The little finger of a prosthetic hand needs a light body between its last joint and its soft tip. Origin at the joint, X to the tip, Y to the finger's back.

- It slides over a metal tang, 6 mm high and 8 mm wide, from X = 6.2 to 15. The tang's root has 1.5 mm fillets above and below.
- A 2 mm dowel, 12 mm long, crosses the tang at (8.6, 0.9). The tang has an M2 cross thread at (12.2, −0.3), open to both sides.
- A silicone tip is moulded on. Its mould also serves longer segments and shuts on an outline 10.8 mm high and 14.2 mm wide, centred at (18, −0.8) and tilted 19° down. The tip reaches 23 mm beyond.
- The tip must not pull off or twist.
- A 60 N push acts 10 mm beyond that outline.
- Finger no thicker than 17 mm.
- Sweat, knocks; 600 a year.

Glass-filled nylon, injection moulded, gives the curved body, the socket and the tip's anchor in one shot.

The socket is 6.2 × 8.2 mm at its end, 0.1 mm clear of the tang all round. It flares to 9.2 mm high at the mouth to pass the fillets. The dowel takes the load, and the tang in the socket keeps the push from turning the piece about the dowel. Two screws hold the piece on, with their heads in wells over 1.2 mm of plastic.

Outside, the body is at most 14.6 mm wide, drafted 2°, with a flat band along its back. Its last 2.4 mm keep the outline on which the tip's mould shuts.

Beyond the outline a blade, 14 × 6 × 3 mm, carries the silicone. Rubber flows through two 2 mm holes in it and locks itself there, so the tip doesn't depend on adhesion alone. The push bends the blade's root with 60 N × 10 mm / 18 mm³ = 33 MPa, which this nylon bears.

CAD program (CadQuery, mm):

```python
"""Short end segment."""

import math
import cadquery as cq

SMALL_PIN = 2
SHOULDER = 6.2
TANG_END, TANG_HALF, TANG_FILLET = 15, (3, 4), 1.5
ROOT_DOWEL, ROOT_SCREW = (8.6, 0.9), (12.2, -0.3)
END_ROWS = {
    "long": ((SHOULDER, 0.3, 0, 6.7, 7.3, 3), (14, 0.1, -4, 6.4, 7.3, 2.8), (21, -0.7, -12, 5.8, 7.2, 2.6), (28, -2.8, -24, 5.4, 7.1, 2.5)),
    "medium": ((SHOULDER, 0.3, 0, 6.7, 7.3, 3), (11.5, 0.1, -5, 6.4, 7.3, 2.8), (16, -0.4, -12, 5.9, 7.2, 2.6), (22, -1.9, -22, 5.4, 7.1, 2.5)),
    "short": ((SHOULDER, 0.3, 0, 6.7, 7.3, 3), (9.5, 0.2, -4, 6.4, 7.3, 2.8), (12.7, 0.1, -9, 5.9, 7.2, 2.6), (18, -0.8, -19, 5.4, 7.1, 2.5))}
SHUT_OFF = (-2.4, -0.2, 3, 5.55, 7.12, 2.5)      # from this row to the seam all three are alike: the fingertip's mould closes there
BACK_FLAT = 0.62
SCREW_WELL = (4.1, 5.8)
BLADE = (14, 6, 3)
DRAFT = 2


def polar(radius, angle):
    return radius * math.cos(math.radians(angle)), radius * math.sin(math.radians(angle))


def running(steps):
    """The running total of the steps, from zero."""
    totals = [0]
    for step in steps:
        totals.append(totals[-1] + step)
    return totals


def interval(places, place):
    """The index of the interval that holds a place."""
    return min(max(sum(p <= place for p in places) - 1, 0), len(places) - 2)


def drafted(at, way, d, length, draft=1):
    """A boss or cored hole that grows by its draft; a negative draft narrows it."""
    end_r = d / 2 + length * math.tan(math.radians(draft))
    return cq.Solid.makeCone(d / 2, end_r, length, cq.Vector(*at), cq.Vector(*way))


def tapered(*levels):
    """A straight loft through rounded rectangles: (centre, length, width, corner radius)."""
    sketches = [cq.Sketch().rect(length, width).vertices().fillet(radius).moved(cq.Location(cq.Vector(*at)))
                for at, length, width, radius in levels]
    return cq.Workplane("XY").placeSketch(*sketches).loft(ruled=True)


def arch(half, high, fullness, count, flat):
    """Evenly spaced points on half a superellipse, leaning in from its base by the draft. It begins above a flat."""
    lean, fine = math.tan(math.radians(DRAFT)) * high, []
    for k in range(801):
        c, s = polar(1, k * 180 / 800)
        rise = abs(s) ** (2 / fullness) if 0 < k < 800 else 0
        fine.append(((half - lean * rise) * math.copysign(abs(c) ** (2 / fullness), c), high * rise))
    crease = half - lean * flat
    stretch = (half + crease) / (half + crease * (1 - flat ** fullness) ** (1 / fullness))
    fine = [(crease, flat * high), *(((a + half) * stretch - half, b) for a, b in fine if a < 0 or b > flat * high)]
    run = running(math.dist(a, b) for a, b in zip(fine, fine[1:]))
    points = []
    for s in (run[-1] * k / count for k in range(1, count)):
        i = interval(run, s)
        points.append(tuple(a + (b - a) * (s - run[i]) / (run[i + 1] - run[i]) for a, b in zip(fine[i], fine[i + 1])))
    return [fine[0], *points, fine[-1]]


def row_frame(row):
    return cq.Location(cq.Vector(row[0], row[1], 0), cq.Vector(0, 0, 1), row[2])


def between(rows, places, place):
    """The row at a place, on curves that pass through the given rows and never overshoot them."""
    steps = [b - a for a, b in zip(places, places[1:])]
    rates = [[(v - u) / h for u, v in zip(a, b)] for a, b, h in zip(rows, rows[1:], steps)]
    slopes = [rates[0], *([2 * p * q / (p + q) if p * q > 0 else 0 for p, q in zip(a, b)] for a, b in zip(rates, rates[1:])), rates[-1]]
    k = interval(places, place)
    t, h = (place - places[k]) / steps[k], steps[k]
    return [(1 + 2 * t) * (1 - t) ** 2 * a + t * (1 - t) ** 2 * h * p + t * t * (3 - 2 * t) * b + t * t * (t - 1) * h * q
            for a, b, p, q in zip(rows[k], rows[k + 1], slopes[k], slopes[k + 1])]


def even(rows, count=12):
    """The rows at even steps: a loft through uneven ones bulges."""
    places = running(math.hypot(math.dist(a[:2], b[:2]), b[3] - a[3]) for a, b in zip(rows, rows[1:]))
    return [between(rows, places, places[-1] * k / count) for k in range(count + 1)]


def section(row, flat):
    """A limb's outline at one row. flat: the share of its width that a flat band on its back takes."""
    x, y, heading, high, wide, fullness = row
    up, centre = cq.Vector(*polar(1, heading + 90), 0), cq.Vector(x, y, 0)
    outline, edges = arch(high, wide, fullness, 12, flat), []
    step, ridge = math.dist(*outline[:2]), centre + up * high
    for way in (1, -1):
        points = [centre + up * a + cq.Vector(0, 0, way * b) for a, b in outline]
        ends = [(points[1] - points[0]) * 2 - (points[2] - points[0]) * 0.5,
                (cq.Vector(0, 0, -way) - up * math.tan(math.radians(DRAFT))) * step]
        edges.append(cq.Edge.makeLine(ridge, points[0]))
        edges.append(cq.Edge.makeSpline(points, tangents=ends, parameters=list(range(13)), scale=False))
    return cq.Wire.assembleEdges(edges)


def stacked(rows, last, flat):
    """A body that is smooth through its rows, and goes straight from there to the last one."""
    faces = []
    for run in (rows, (rows[-1], last)):
        loft = cq.Solid.makeLoft([section(row, flat) for row in run])
        faces += [face for face in loft.Faces() if face.geomType() != "PLANE"]
    faces += [cq.Face.makeFromWires(section(row, flat)) for row in (rows[0], last)]
    return cq.Solid.makeSolid(cq.Shell.makeShell(faces)).fix()


def end_socket(kind):
    """The room for the tang. Only in the longer segments is it cored on toward the tip."""
    high, wide = (2 * half + 0.2 for half in TANG_HALF)
    x, y = END_ROWS[kind][-1][:2]
    levels = [(SHOULDER - 1, 0, high + 2 * TANG_FILLET + 0.1, wide + 0.7), (SHOULDER + 0.1, 0, high + 2 * TANG_FILLET, wide + 0.6),
              (SHOULDER + TANG_FILLET, 0, high + 0.2, wide + 0.2), (TANG_END + 0.3, 0, high, wide)]
    if x > TANG_END + 6:
        levels.append((x - 3, -high / 2 + 0.2 + (high + y * 0.8) / 2, high + y * 0.8, wide - 0.6))
    return cq.Solid.makeLoft([cq.Workplane("YZ", origin=(at, mid, 0)).rect(h, w).val() for at, mid, h, w in levels], True)


def blade(size, side):
    """Half of the blade that a soft tip sits on."""
    length, high, thick = size
    return tapered(*(((length / 2 - 1, -1, side * z), length + 2 - k, high - k, 0.9) for z, k in ((0, 0), (thick / 2, 0.15))))


kind = "short"

*rows, last = END_ROWS[kind]
seam = row_frame(last)
start = (seam * row_frame(SHUT_OFF)).toTuple()[0]
body = stacked(even((*rows, (start[0], start[1], last[2] + SHUT_OFF[2], *SHUT_OFF[3:]))), last, BACK_FLAT)

result = cq.Workplane(obj=body)
for side in (1, -1):
    result = result.union(blade(BLADE, side).val().moved(seam))

# the tip keys through these
keys = cq.Workplane(cq.Plane(seam)).pushPoints([(4.5, -1), (10, -1)]).circle(1).extrude(3, both=True)
result = result.cut(keys).cut(cq.Workplane(obj=end_socket(kind)))

for way in (1, -1):
    well = tapered(*(((*ROOT_SCREW, way * (TANG_HALF[1] + z)), SCREW_WELL[0] + k, SCREW_WELL[1] + k, 1.8) for z, k in ((1.3, 0), (5.3, 0.15))))
    result = (
        result
        .cut(cq.Workplane(obj=drafted((*ROOT_DOWEL, way * 3), (0, 0, way), SMALL_PIN, 6, 0.6)))
        .cut(cq.Workplane(obj=drafted((*ROOT_SCREW, way * 3), (0, 0, way), 2.2, 6)))
        .cut(well)
    )
```
